Two sliding tubes carry a truck's handle, and a cross-piece has to tie them together near the top.

- The tubes' inner faces are 308 mm apart. Each tube is 32 mm deep.
- An M6 x 20 screw comes through each tube on the centre of its depth. 6 mm of its length stays in the tube.
- When the mast is pushed down, this piece is also its stop. It lands on plastic collars whose inner edges are 298 mm apart.
- The operator may pull one side of the handle with 300 N.
- It stays in view and in the weather.

Yearly need: 400.

Screws enter from the ends only, so the section should bring its own thread. I choose a 6063 extrusion, 28 x 20 mm with 2 mm walls, and a thick web in the middle that holds a 5 mm screw port. Sawn to 308 mm and tapped M6 at both ends, it needs no welded lugs or inserts.

The screw reaches 14 mm into the port, more than twice its diameter, which is ample in aluminium. The thread is 20 mm deep, so the screw can't bottom before it clamps.

The 28 mm side lies along the tubes' depth and nearly fills their 32 mm. That gives each end a broad seat against twisting when one side of the handle is pulled.

As a stop, the rung lands on the collars with its last 5 mm at each end. The blow goes straight into the tubes and hardly bends the rung. Anodising protects the surface.

The part in FreeCAD (millimetres):

```python
"""Top rung."""

import FreeCAD as App
import Part
from FreeCAD import Vector

SIDES = (-1, 1)  # left, right
UPRIGHT_W = 31
UPRIGHT_OUT = 180
MAST_X = UPRIGHT_OUT - UPRIGHT_W / 2
RUNG_H = 20
RUNG_D = 28
RUNG_THREAD = 20
SLIDE_W = 21
SLIDE_IN = MAST_X - SLIDE_W / 2


def bar(width, height, radius=0):
    """A bar along z, centred on the origin, with its long edges rounded."""
    box = Part.makeBox(width, height, 2 * SLIDE_IN, Vector(-width / 2, -height / 2, -SLIDE_IN))
    if radius:
        box = box.makeFillet(radius, [e for e in box.Edges if e.BoundBox.ZLength > SLIDE_IN])
    return box


def rod(radius):
    """A round bar along z, centred on the origin."""
    cylinder = Part.makeCylinder(radius, 2 * SLIDE_IN, Vector(0, 0, -SLIDE_IN))
    cylinder.rotate(Vector(0, 0, 0), Vector(0, 0, 1), 90)  # keeps the seam inside the web
    return cylinder


# a box with a screw port in its thick web
rung = bar(RUNG_D, RUNG_H, 2).cut(bar(RUNG_D - 4, RUNG_H - 4, 1))
rung = rung.fuse([bar(8, RUNG_H - 2), rod(4.8)]).removeSplitter()
rung = rung.cut(rod(5 / 2))

for side in SIDES:
    rung = rung.cut(
        Part.makeCylinder(6 / 2, RUNG_THREAD, Vector(0, 0, side * SLIDE_IN), Vector(0, 0, -side))
    )  # M6

result = rung
Part.show(result)
```
